Insulation is needed between the copper and the steel in the slots of a 200 V motor stator.

- Slot: 42 long, 7.6 wide just under the tooth tips at radius 41.3, widening to a round bottom of radius 5 that ends at radius 55.5. Its mouth is 2.6 wide.
- Each slot takes 80 turns of 0.9 enamelled wire, drawn in from the bore after the insulation is in place.
- A channel-shaped wedge then closes the slot. Its legs lie inside this part and reach 4 down from the tooth tips.
- The coils begin to spread sideways 3.3 beyond each end of the stack.
- About 92 °C in service; a thermostat trips at 130 °C. The whole is varnished and baked.
- 72,000 a year.

Wire drawn over a steel edge loses its enamel, so the slot needs a tough film over its walls and past its ends. The liner is a class F polyester laminate, 0.25 thick, die-cut flat and formed hot over a mandrel to the slot's shape. Thicker film would take room from the copper.

- It is 48 long and stands 3 out of the stack at each end. That keeps the wire off the stack's corners and gives a creepage path, and it ends just before the coils spread.
- The legs follow the slot's flanks and run up to 0.3 below the tooth tips' underside. The wedge's legs then lap them by 3.7, so no straight path is left from wire to tooth.
- The top stays open for the coil.

CAD program (CadQuery, mm):

```python
"""Slot liner. Its legs run up under the tooth tips."""

from math import cos, pi, sin, tan
import cadquery as cq

SHEET_T, SHEETS = 0.5, 84               # stacked to height under the press, within 0.25: a sheet is added or left out as the strip runs
STACK_LEN = SHEETS * SHEET_T
SLOTS = 24
TOOTH_W = 3.2
SLOT_TOP = 41.3
SLOT_BOTTOM = 55.5
TIP_R = 0.3
FILM_T, CUFF = 0.25, 3                               # slot liner, and how far it stands out of the stack
SLOT_LEAN = pi / SLOTS   # the teeth are parallel, so a slot widens toward its round bottom
SLOT_R = SLOT_BOTTOM - (SLOT_BOTTOM + TOOTH_W / 2) / (1 + sin(SLOT_LEAN))


def slot_half(u, inset=0.0):
    """Half the width of a slot at u from the axis."""
    return u * tan(SLOT_LEAN) - (TOOTH_W / 2 + inset) / cos(SLOT_LEAN)


def mirrored(points):
    return [*points, *[(u, -v) for u, v in reversed(points)]]


def slot_room(inset, top):
    u = SLOT_BOTTOM - SLOT_R - (SLOT_R - inset) * sin(SLOT_LEAN)
    flanks = mirrored([(u, slot_half(u, inset)), (top, slot_half(top, inset))])
    return (
        cq.Workplane("XY")
        .polyline(flanks)
        .threePointArc((SLOT_BOTTOM - inset, 0), flanks[0])
        .close()
    )


LINER_TOP = SLOT_TOP + TIP_R
INSULATION_LEN = STACK_LEN + 2 * CUFF

liner = (
    slot_room(0, LINER_TOP)
    .extrude(INSULATION_LEN / 2, both=True)
    .cut(slot_room(FILM_T, SLOT_TOP).extrude(INSULATION_LEN, both=True))
)

result = liner
```
